A servo reads its output angle with a potentiometer below the output shaft. This small part makes the two turn together, and any play between them shows up as steering error.

- Output shaft: a blind recess in its lower end, 10 mm deep. It is a 4.6 mm circle with flats 4 mm apart at the mouth, narrowing by 0.3° a side.
- Potentiometer shaft: 3 mm across with two flats 2 mm apart. It stands 4 mm into the recess on the same axis, flatted all the way.
- The part stays in the output shaft and is pushed on to the potentiometer blind, during assembly.
- Drag of the potentiometer: 2 N mm, in both directions, over 180° of travel.
- It must stay free of play for years, although the flats vary a little.
- 100,000 a year.

Play has to be sprung out, because a rigid slot would be either loose or too tight on flats that vary. Acetal springs well and moulds in one shot.

The part has two ends. The head is 3 mm long and flatted like the recess. It presses in 0.04 mm tight at its lower end and slightly more above, with a tapered lead-in. From it two jaws reach 5 mm down toward the potentiometer and cover the last 2 mm of its flats.

The slot is 1.7 mm wide where it meets the 2 mm flats, so each jaw springs out 0.15 mm. The jaws are about 0.8 mm thick. Outside they measure 4.1 x 3.4 mm, which leaves them room to spring within the recess. After creep they should still pass about 5 N mm without play, against 2 needed; that is an estimate to test.

The slot widens at its mouth, so the flats find their way in blind.

CAD program (CadQuery, mm):

```python
"""Potentiometer coupler, head up. z = 0 is at the tips of the jaws, 2 mm inside the mouth of the recess."""

import math
import cadquery as cq

DRAFT = 0.55
INSIDE_R = 0.3
PRESS = 0.04
RECESS, RECESS_DEPTH, RECESS_DRAFT = (4.6, 4), 10, 0.3  # diameter x flats; it cores the shaft and takes the coupler
COUPLER_HEAD_H, COUPLER_BORE, COUPLER_LEAD, JAWS, JAW_L = 3, 1.6, 0.5, (4.1, 3.4), 5  # the head is pressed into the recess; the jaws, diameter x flats, are free to spring
POT_FLATS, JAW_GRIP, JAW_REACH = 2, 0.3, 2  # the jaws spring on the end of the potentiometer's flats: after creep 5 N mm without play, against its drag of 2


def flatted(z, size, grow=0):
    """A circle with two flats."""
    r, y = ((s + grow) / 2 for s in size)
    x = math.sqrt(r**2 - y**2)
    return (
        cq.Workplane("XY", origin=(0, 0, z))
        .moveTo(-x, -y)
        .lineTo(x, -y)
        .threePointArc((r, 0), (x, y))
        .lineTo(-x, y)
        .threePointArc((-r, 0), (-x, -y))
        .close()
    )


head_grow = PRESS - 2 * (RECESS_DEPTH - COUPLER_HEAD_H) * math.tan(math.radians(RECESS_DRAFT))
lean = math.tan(math.radians(DRAFT))
half = lambda z: (POT_FLATS - JAW_GRIP) / 2 + (JAW_REACH - z) * lean

head = flatted(JAW_L, RECESS, head_grow).extrude(COUPLER_HEAD_H - COUPLER_LEAD)
lead = flatted(JAW_L + COUPLER_HEAD_H - COUPLER_LEAD, RECESS, head_grow).extrude(COUPLER_LEAD, taper=30)
jaws = cq.Solid.makeLoft([flatted(0, JAWS, -2 * JAW_L * lean).val(), flatted(JAW_L, JAWS).val()])

# Slot between the jaws, with its lead-in
side = [(half(0) + COUPLER_LEAD / 2, 0), (half(COUPLER_LEAD), COUPLER_LEAD), (half(JAW_L), JAW_L)]
slot = (
    cq.Workplane("YZ", origin=(-JAWS[0], 0, 0))
    .polyline(side + [(-y, z) for y, z in reversed(side)])
    .close()
    .extrude(2 * JAWS[0])
    .edges("|X and >Z")
    .fillet(INSIDE_R)
)

bore = cq.Workplane("XY", origin=(0, 0, JAW_REACH)).circle(COUPLER_BORE / 2).extrude(JAW_L + COUPLER_HEAD_H)

result = head.union(lead).union(cq.Workplane(obj=jaws)).cut(slot).cut(bore)
```
